- Two of these, side by side, push the plunger of a foot pump from its crank.
- Datum: the crank pin's centre. The plunger's pin is 145 mm ahead. Both pins are 10 mm and turn in PTFE-lined bushes that need a 12 mm seat.
- Motion: the crank swings 40 degrees at each stroke, 39 strokes to a lift. The link itself stays nearly in line with the plunger.
- Sideways room: 7 mm, between the plunger's flattened head and the crank's side plate.
- Above: the crank's hub comes to 16.6 mm from the line between the pins.
- Load: 3.1 kN of push, shared by the pair.
- Place: under a cart in wet rooms, hosed daily.
- Number: 800 a year.

With 7 mm of room, a flat link 6 mm thick leaves 1 mm of play. It is laser-cut from 304 and is a plain bar 20 mm wide with round ends, so it keeps over 6 mm clear of the hub.

The load is small for it. Each link pushes with 1.55 kN. Beside a bush there are 2 x 4 x 6 = 48 mm2 of steel, so 32 MPa. As a strut 145 mm long, it would buckle sideways only at about 20 kN. Euler's formula gives 33 kN, but that is 275 MPa, past the 210 MPa at which 304 yields, so Johnson's applies: 120 x 210 x (1 - 210 / (4 x 275)) = 20,400 N.

The bushes are what wear: 1,550 / (10 x 6) = 26 MPa, which PTFE-lined bronze takes at this slow swing. Both 12 mm seats are reamed in one jig. If the two links differed in length, one would carry most of the push. After tumbling and passivating, the bushes are pressed in.

The model, in CadQuery:

```python
"""Link."""

import cadquery as cq

PIN_D = 16
BUSH_D = 18
BUSHES = {10: 12, PIN_D: BUSH_D, 20: 23, 25: 28}  # ISO 3547 wrapped bushes by shaft: their seats
LINK_L = 145
LINK_W = 20
LINK_T = 6
LINK_PIN = 10

result = (
    cq.Workplane("XY")
    .center(LINK_L / 2, 0)
    .slot2D(LINK_L + LINK_W, LINK_W)
    .rarray(LINK_L, 1, 2, 1)
    .circle(BUSHES[LINK_PIN] / 2)
    .extrude(LINK_T)
)
```
